A spur pinion hangs on the downward shaft of the motor that turns a robot's base, and this part keeps it from sliding off. Measured from the pinion's lower face, the shaft ends 0.5 mm inside and has an M8 thread on its axis. The pinion's bore is 35 mm, its 10 mm keyway reaches 20.8 mm from the axis, and the tooth roots lie on 55.5 mm diameter. Straight teeth give no thrust, so the load is the pinion's 0.6 kg and shocks, at up to 3,540 rpm. A reducer's end lies 17 mm below the face, and everything runs in grease. 300 are needed a year.

The load is small, so a flat disc does: laser-cut from 3 mm S235, tumbled and oiled, as grease protects it afterwards.

The diameter is 45 mm. The keyway's outer corner lies √(20.8² + 5²) = 21.4 mm from the axis, so a radius of 22.5 mm just covers it and traps the key as well. It also stays inside the tooth roots at 27.7 mm, clear of the mesh.

The 9 mm hole passes the M8 screw. Washer and an 8 mm screw head take 11 of the 17 mm below.

The disc bears on the pinion and not on the shaft, because the shaft ends 0.5 mm short. If the screw is pulled up hard, the sheet dishes until it meets the shaft end, which limits the bending.

CAD program (build123d, mm):

```python
"""Pinion washer."""

from build123d import *

CLEAR = {3: 3.4, 4: 4.5, 5: 5.5, 6: 6.6, 8: 9, 10: 11, 12: 13.5, 16: 17.5, 20: 22}
COVER_SHEET = 3


def point(side, level, u=0, v=0):
    return Vector(*{"X": (level, u, v), "Y": (u, level, v), "Z": (u, v, level)}[side[1]])


def sign(side):
    return 1 if side[0] == "+" else -1


def normal(side):
    return point(side, sign(side))


def on(side, level, u=0, v=0, turn=0):
    """A place whose z looks to that side."""
    return Plane(point(side, level, u, v), point(side, 0, 1, 0), normal(side)).location * Rot(0, 0, turn)


def disc(side, level, d, centre=(0, 0)):
    return Face(Wire.make_circle(d / 2, Plane(on(side, level, *centre, turn=37))))


def cut_away(*solids):
    add(list(solids), mode=Mode.SUBTRACT)


def machine(cuts):
    cut_away(*[solid for cut in cuts for solid in cut.solids()])


MIDDLE = [(0, 0)]


def circles(d, spots=MIDDLE):
    return [disc("+Z", 0, d, s) for s in spots]


face = disc("+Z", 0, 45)
thick = COVER_SHEET
windows = circles(CLEAR[8])
cuts = ()

with BuildPart() as sheet:
    extrude(face, thick, dir=(0, 0, 1))
    for window in windows:
        extrude(window, thick, dir=(0, 0, 1), mode=Mode.SUBTRACT)
    if cuts:
        machine(cuts)

result = sheet.part
```
